- The part is the hand control of the drain valve at the back of a refrigerated laboratory bath.
- It turns a spindle through three turns. The spindle moves 3 mm outward as the valve opens.
- The spindle's end is 8 mm round, with a flat 2.5 mm from its axis over the last 9 mm and an M3 thread 6.5 mm deep in its face.
- Datum: the spindle's end face with the valve shut. A fixed round nut, 22 mm across, has its outer face 9 mm behind it.
- A drain tube of 12 mm outside diameter runs parallel to the spindle, 28 mm below its axis. The part must turn clear of it.
- Finger and thumb apply up to 0.5 N m.
- The bath runs from −10 to 150 °C and warms the spindle. Water, glycol and silicone oil may drip on the part.
- Quantity: 2,000 a year.

The knob must pass 0.5 N m to a flatted spindle that can get hot, so it is moulded in glass-filled nylon.

- **Grip:** at 26 mm diameter, finger and thumb each push with 0.5 / 0.026 = 19 N. On a smooth rim the push would have to come from friction: wet with oil, at a friction of about 0.2, that would take a squeeze of 19 / 0.2 = 95 N, more than most people can pinch. So the rim has twelve lengthwise ribs, 1 mm high and 1.5 mm wide at the rear, and the fingers push on their flanks. The ribs stay 28 − 14 − 6 = 8 mm from the drain tube.
- **Drive:** a D-shaped bore takes the last 8 mm of the spindle. At the flat's edge, 3.1 mm from its middle, the torque makes about 160 N, so the flat bears over the bore's whole depth.
- **Gap behind:** the 8 mm bore leaves 1 mm to the fixed nut. Without it the knob could land there before the valve closes.
- **Screw:** an M3 screw clamps a 2 mm web on the spindle's end. Its head sits in a recess 6.4 mm wide and 3 mm deep.
- **Moulding:** a ring-shaped hollow leaves the roof, and the rim between its ribs, 2 mm thick. A solid knob would sink as it cools. The sides and the ribs are drafted, and the ribs stop 2 mm short of the front face, clear of its rounded edge.

The model, in CadQuery:

```python
"""Drain knob.

z = 0 is the knob's rear face, 8 mm behind the spindle's end face; z points outward.
STEM_L and KNOB_Z count from a plane 12 mm behind that end face.
"""

import math

import cadquery as cq

M3_CLEAR = 3.4
STEM_D = 8
STEM_L = 12
STEM_FLAT = 1.5
KNOB_D, KNOB_H, KNOB_Z = 26, 13, 4
RIBS, RIB_H, RIB_W, RIB_L = 12, 1, 1.5, 11  # give oily fingers a hold


def d_bore(d, flat):
    x = math.sqrt((d / 2) ** 2 - flat**2)
    return cq.Workplane("XY").moveTo(-x, flat).threePointArc((0, -d / 2), (x, flat)).close()


wall, seat = 2, STEM_L - KNOB_Z

knob = (
    cq.Workplane("XZ")
    .polyline([(0, 0), (KNOB_D / 2, 0), (KNOB_D / 2 - 0.3, KNOB_H), (0, KNOB_H)])
    .close()
    .revolve()
    .edges(">Z")
    .fillet(1.5)
)

ribs = (  # half sunk in the rim
    cq.Workplane("XY")
    .polarArray(KNOB_D / 2, 0, 360, RIBS)
    .rect(2 * RIB_H, RIB_W)
    .extrude(RIB_L, taper=1)
)

hollow = (
    cq.Workplane("XZ")
    .polyline([(6, 0), (KNOB_D / 2 - wall, 0), (KNOB_D / 2 - wall - 0.3, KNOB_H - wall), (6.2, KNOB_H - wall)])
    .close()
    .revolve()
    .edges(">Z")
    .fillet(0.6)
)

bore = d_bore(STEM_D + 0.25, STEM_D / 2 - STEM_FLAT + 0.12).extrude(seat, taper=0.5)

result = (
    knob.union(ribs)
    .cut(hollow)
    .cut(bore)
    .faces(">Z")
    .workplane(origin=(0, 0, KNOB_H))
    .cboreHole(M3_CLEAR, 6.4, KNOB_H - seat - wall)
)
```
